In a toy robot's head, a child turns either ear to change both eyes. One shaft links ears and eyes and must click into four positions, 90 degrees apart, with no end stop.

All positions are along the shaft, either side of the head's middle.
- A steel leaf spring, 8 mm wide and centred, presses from below with 5 to 6 N. At rest its face is 6 mm under the axis.
- Two fixed ribs at 10.7 to 12.1 mm, 6.52 mm above the axis, take that force.
- Eye drums: flat bores from 13.2 to 41 mm, 9.24 x 4.24 mm at the inner end and widening outward. At each stop the bores lie at 45 degrees to the leaf. The drums must not slide inward.
- Ears: flat sockets from 41.2 to 68.3 mm, 9.5 x 4.5 at the mouth and narrowing.
- It runs dry against plastic and steel, indoors.
- 60,000 a year.

Four clicks need four flats, so the middle carries a square cam, 12 mm across flats, which rests on the leaf 6 mm below the axis. Its corners are rounded by 1.5 mm so that it rides over the spring. The cam is two thin discs, both within the leaf's 8 mm width; a solid block would be a thick lump beside a 4 mm bar and would sink.

The rest is a flat bar of 9 x 4 mm, which keys drums and ears without pins. It is 112 mm long and reaches 14.8 mm into each ear. Chamfered ends help it in.

Collars of 13 mm diameter run under the ribs with 0.02 mm of play, and their outer faces stop the drums.

Acetal slides dry on plastic and steel. The shaft is moulded with the parting along the flat of the bar. The cam stands on its corner in that mould, because the bores lie at 45 degrees to the leaf, so its flats leave the mould freely.

The part in CadQuery (millimetres):

```python
"""Eye shaft, along x from the head's middle. It is drawn with the bar upright and the cam on its corner; at each stop it sits 45 degrees from this, with a flat on the leaf."""

import cadquery as cq

DRUM_X = (13.2, 37)
BAR_W, BAR_T, BAR_X = 9, 4, 56  # the flat eye shaft
CAM_AF, CAM_CORNER, CAM_X = 12, 1.5, 2.6  # four flats for four faces
SHAFT_R = 6.5
SHAFT_X = 10.1


def turned(profile):
    """A body of revolution about x from corners (radius, place along the axis)."""
    return cq.Workplane("XY").polyline([(x, r) for r, x in profile]).close().revolve(360, (0, 0, 0), (1, 0, 0))


shaft = (
    cq.Workplane("XY")
    .box(2 * BAR_X, BAR_T, BAR_W)
    .edges("|X")
    .fillet(0.8)
    .faces("<X or >X")
    .edges()
    .chamfer(0.5)
)
cam = (
    cq.Workplane("XY")
    .box(10, CAM_AF, CAM_AF)
    .edges("|X")
    .fillet(CAM_CORNER)
    .rotate((0, 0, 0), (1, 0, 0), 45)
)
for way in (1, -1):
    # two cam discs with four flats
    disc = turned([(0, way * CAM_X - 1.5), (9, way * CAM_X - 1), (9, way * CAM_X + 1), (0, way * CAM_X + 1.5)])
    shaft = shaft.union(cam.intersect(disc))
    # a journal, and the collar for a drum
    shaft = shaft.union(turned([(0, way * (SHAFT_X - 0.4)), (SHAFT_R, way * SHAFT_X), (SHAFT_R, way * (DRUM_X[0] - 0.35)), (0, way * (DRUM_X[0] + 0.05))]))

result = shaft
```
